- Needed: eight per vanity, 16,000 a year, for left and right.
- Datum: the divider panel beside the drawer (x = 0, towards the drawer) and the floor of the drawer opening (z = 0).
- The runner pattern sets the side's inner face at x = 21 and the box length at 490 mm.
- The runner's moving rail lies inboard of the side and carries the drawer bottom at z = 27.
- Room for the side: x = 3 to 21, z = 5 to 150.
- Front and back boards are 15 mm thick and 236 mm long; the box is 222 mm wide inside.
- The bottom is 6 mm thick and 231.2 mm wide.
- The drawer holds 250 N, which the bottom passes straight to the rails. The side holds the box together when it is pulled or slammed.
- Damp air.

Since the bottom rests on the rails, the side needs good joints more than strength. It is 15 mm plywood, 490 x 100 mm, routed in one setting from its inner face.

The end boards are 14 mm longer than the inside width, so each side has a 7 mm deep rebate at both ends. That gives glue two faces at each corner and sets the box square.

A groove 5 mm deep takes the edge of the bottom and leaves 10 mm of board behind it. It is 6.4 mm high for a 6 mm panel. Its lower edge is 13 mm above the side's underside, so the side hangs down beside the moving rail and partly hides it. The groove runs out inside the deeper rebates and never shows at the ends.

Both ends are alike, so the same piece, turned round, serves left and right.

The model, in FreeCAD:

```python
"""Drawer side. Here x = 0 is its inner face and z = 0 its underside: x = 21 and z = 14 from the brief's datum."""

import FreeCAD as App
import Part
from FreeCAD import Vector

BOX_T = 15
BOX_H = 100
RUNNER_L = 500
BOX_L = RUNNER_L - 10
REBATE, GROOVE, GROOVE_Z, BOTTOM_T, FIT = 7, 5, 13, 6, 0.4
SIDES = (-1, 1)

rebates = [
    Part.makeBox(REBATE, BOX_T, BOX_H, Vector(-REBATE, s * (BOX_L - BOX_T) / 2 - BOX_T / 2, 0))
    for s in SIDES
]
groove = Part.makeBox(GROOVE, BOX_L, BOTTOM_T + FIT, Vector(-GROOVE, -BOX_L / 2, GROOVE_Z))

side = Part.makeBox(BOX_T, BOX_L, BOX_H, Vector(-BOX_T, -BOX_L / 2, 0))
for rebate in rebates:
    side = side.cut(rebate)
side = side.cut(groove).removeSplitter()

result = side
Part.show(result)
```
